This deck joins the drives of a small two-wheeled robot to the frame above. Sizes are in mm from its centre, x forward, y left.

- Below: two upright drive plates, 8 thick, centred on y ±100, with M4 threads at x ±70 and ±80.
- Above: four posts with M5 end threads at (±82, ±72). A waist cover takes M4 screws at (±134, ±26), and a battery cage at (-50, ±57) and (30, ±57).
- Parking supports hang below, front and rear. Each has M4 threads at x 22 and 42, y ±24.25; a 7 mm sleeve that slides up and down at x 137; an M8 spring plunger at 96; an M8 x 1 switch at 118. If the parked robot leans on a support, the support's flat back, 40 wide, comes up against the deck's underside at the edge of nose or tail. The rear is the front turned half round.
- Cable grommets for 20 mm holes: (±30, ±78).
- Room: 330 x 208.
- Load: 650 N down, shared by the posts.
- Five a year, indoors.

Nearly everything here is a hole at a given place in a flat piece, so I laser-cut the deck from 5 mm aluminium 6061-T6 and drill and tap the small holes. No bend is needed.

The thickness has to serve bending and threads. Two posts on one side bring 325 N, 28 mm inside the drive plate: 9,100 N mm. Across some 180 mm of metal left beside the grommet and post holes that is about 12 MPa, which is low. The nose works harder when the parked robot leans on a support. Even if that pressed up with the whole 650 N, 68 mm ahead of the posts, it would bring 44,200 N mm. Across the 187 mm left beside the holes there, that is about 57 MPa, under a quarter of the yield strength of 6061-T6. An M4 thread gets seven turns in 5 mm. The M8 plunger gets only four, but it carries no more than its own spring.

The outline is 300 x 207.6 mm. It is full width along the drive plates and tapers to 64 mm at nose and tail, where only the supports and the waist cover's screws need it. The sliding sleeves get 10 mm holes, 3 mm wider than they are, because they swing a little as they rise. Apart from the battery cage's four holes, the pattern is the same after half a turn.

CAD program (build123d, mm):

```python
"""Base deck."""

from build123d import *

CLEAR = {3: 3.4, 4: 4.5, 5: 5.5, 6: 6.6}
WAIST_SCREWS = (134, 26)
PLATE_IN, PLATE_T = 96, 8
PLATE_OUT = PLATE_IN + PLATE_T
DECK_T = 5
DECK_OUTLINE = [(150, 32), (100, 85), (100, PLATE_OUT - 0.2)]
DECK_SCREWS = (-80, -70, 70, 80)
GROMMETS = (30, 78)
ANCHOR = (32, 172)
HANGER_SIZE = (32, 28, 8)
HANGER_SCREWS = 20
PLUNGER_X = 96
FLOOR_SWITCH_X = 118
KEEPER_X = 137
KEEPER_HOLE = 10
BRACKET_OUT = 40
PIN_END_PLAY = 0.5
SENSOR_D = 8
POST_X = 82
POST_Y = 72
BATTERY_X = -28
BATTERY_SLOTS = (-22, 58)
BATTERY_SLOT_Y = 57
PLUNGER_D = 8  # thread, M
GROMMET_HOLE = 20


def corners(x, y):
    return [(x, y), (-x, y), (-x, -y), (x, -y)]


TRAY_SLOTS = [(x, side * BATTERY_SLOT_Y) for x in BATTERY_SLOTS for side in (-1, 1)]
TRAY_SCREWS = [(BATTERY_X + x, y) for x, y in TRAY_SLOTS]
DECK_TAPS = corners(*WAIST_SCREWS) + TRAY_SCREWS
DECK_HOLES = [(x, side * (PLATE_IN + PLATE_T / 2)) for side in (-1, 1) for x in DECK_SCREWS]
HANGER_IN = BRACKET_OUT / 2 + PIN_END_PLAY / 2
HANGER_OUT = HANGER_IN + HANGER_SIZE[2]
HANGER_HOLES = [(end * (ANCHOR[0] + x), end * y) for end in (1, -1) for x, y in corners(HANGER_SCREWS / 2, (HANGER_IN + HANGER_OUT) / 2)]
KEEPER_HOLES, PLUNGER_TAPS, FLOOR_SWITCH_TAPS = ([(x, 0), (-x, 0)] for x in (KEEPER_X, PLUNGER_X, FLOOR_SWITCH_X))

half = [(x, -y) for x, y in DECK_OUTLINE[::-1]] + DECK_OUTLINE
with BuildPart() as deck:
    with BuildSketch() as outline:
        Polygon(*half, *[(-x, -y) for x, y in half], align=None)
        fillet(outline.vertices(), 6)
    extrude(amount=DECK_T)
    for places, d in ((DECK_TAPS, 4), (DECK_HOLES + HANGER_HOLES, CLEAR[4]), (corners(POST_X, POST_Y), CLEAR[5]), (corners(*GROMMETS), GROMMET_HOLE),
                      (KEEPER_HOLES, KEEPER_HOLE), (PLUNGER_TAPS, PLUNGER_D), (FLOOR_SWITCH_TAPS, SENSOR_D)):
        with Locations(*places):
            Hole(d / 2)

result = deck.part
```
